This part holds an upright air tank off the floor and joins its domed bottom to four feet. Heights are from the floor.

- The dome has an outside radius of 550 mm, its lowest point at 129.5 mm. Beyond 247 mm from the axis it bends sharply, so do not load it there.
- The feet are 80 mm wide and 90 degrees apart. Their upright sides begin at 11 mm and end at 82 mm.
- Anchor washers, 50 mm across, lie on a 508 mm circle, so stay within 229 mm of the axis.
- A drain line leaves at the rear, midway between two feet. It needs a passage 100 mm wide, from 50 to 125 mm high.

The load is 6.3 kN down during the water test. In use, pipes add a tipping moment of 1.6 kN m. The floor is hosed down and water must not be trapped. Yearly need: 3,000.

A plain ring spreads the load round the dome. With an outside radius of 225 mm it clears the washers by 4 mm and meets the dome well inside the 247 mm limit. It is S235, 5 mm thick, which suits 5 mm fillet welds to the dome and feet.

The ring is 163 mm high. Its lower edge sits 12 mm above the floor, just over the feet's bends, so wash water runs out. Each foot has a 94 mm land, leaving 7 mm beside each cheek for the weld. Next to the lands the edge sweeps up by 30 mm.

The rear opening is 152 x 102 mm, from 36 to 138 mm above the floor, which gives the drain line its passage. Its ends are round, so there are no sharp corners to start a crack. About 37 mm of ring remains above it.

All cut-outs are laser cut in the flat plate, which is then rolled and butt welded. The seam lies behind one foot, far from the opening.

CAD program (CadQuery, mm):

```python
"""Skirt, upright on the tank's axis; z = 0 is its lower edge, 12 mm above the floor."""

from math import atan2, cos, pi, sin, sqrt
import cadquery as cq

WALL = 5  # shell, heads, skirt and feet
BACK = 90  # angle of the rear side, from +x
TANK_R = 305
SHELL_Z = 300  # lower girth seam above the floor
BEAD_W, BEAD_H = 10, 0.2  # the butt welds of shell and skirt are nearly flush
CROWN_R = 550
KNUCKLE_R = 105
FLANGE_L = 18
CROWN_Z = FLANGE_L - sqrt((CROWN_R - KNUCKLE_R) ** 2 - (TANK_R - KNUCKLE_R) ** 2)  # centre of the crown
SKIRT_R = 225
SKIRT_Z = 12  # lower edge above the floor
SKIRT_H = SHELL_Z - SKIRT_Z - CROWN_Z - sqrt(CROWN_R**2 - (SKIRT_R - WALL) ** 2)
SKIRT_GIRTH = 2 * pi * (SKIRT_R - WALL / 2)
LAND_W = 94  # what a foot is welded to
RELIEF_L, RELIEF_H, RELIEF_R = 60, 30, 5  # the edge sweeps up beside each foot
ACCESS_W, ACCESS_H, ACCESS_Z = 152, 102, 75  # the installer's drain line runs out here to its valve
FEET, FIRST_FOOT = 4, -45
FOOT_ANGLES = [FIRST_FOOT + k * 360 / FEET for k in range(FEET)]


def welded_ring(radius, seam, height):
    """A rolled plate, with the bead of its butt weld."""
    bead = (
        cq.Workplane("XY")
        .box(WALL + 2 * BEAD_H, BEAD_W, height, centered=(True, True, False))
        .translate((radius - WALL / 2, 0, 0))
        .rotate((0, 0, 0), (0, 0, 1), seam)
    )
    bore = cq.Workplane("XY").circle(radius - WALL).extrude(height)
    return cq.Workplane("XY").circle(radius).extrude(height).union(bead).cut(bore)


def skirt_cuts():
    """The cutter for the right end of each cut-out, with its distance from the middle
    along the flat skirt and the angle of that middle round the tank."""
    end = (SKIRT_GIRTH / FEET - LAND_W) / 2
    rise_r = (RELIEF_L**2 + RELIEF_H**2) / (2 * RELIEF_H)
    half_sweep = atan2(RELIEF_H, RELIEF_L)
    bay = (
        cq.Workplane("YZ")
        .moveTo(-RELIEF_L, 0)
        .threePointArc(
            (-RELIEF_L + rise_r * sin(half_sweep), rise_r * (1 - cos(half_sweep))),
            (0, RELIEF_H),
        )
        .lineTo(0, -WALL)
        .lineTo(-RELIEF_L, -WALL)
        .close()
        .extrude(SKIRT_R + WALL)
        .edges("|X")
        .edges(">Z")
        .fillet(RELIEF_R)
    )
    access = (
        cq.Workplane("YZ")
        .moveTo(-ACCESS_W / 2, ACCESS_Z - ACCESS_H / 2)
        .lineTo(-ACCESS_H / 2, ACCESS_Z - ACCESS_H / 2)
        .threePointArc((0, ACCESS_Z), (-ACCESS_H / 2, ACCESS_Z + ACCESS_H / 2))
        .lineTo(-ACCESS_W / 2, ACCESS_Z + ACCESS_H / 2)
        .close()
        .extrude(SKIRT_R + WALL)
    )
    return [(access, ACCESS_W / 2, BACK)] + [(bay, end, angle + 180 / FEET) for angle in FOOT_ANGLES]


skirt = welded_ring(SKIRT_R, FIRST_FOOT, SKIRT_H)
for half, end, angle in skirt_cuts():  # both ends of a cut-out stand square to the rolled wall
    for x, cutter in ((end, half), (-end, half.mirror("XZ"))):
        skirt = skirt.cut(cutter.rotate((0, 0, 0), (0, 0, 1), angle + 360 * x / SKIRT_GIRTH))

result = skirt
```
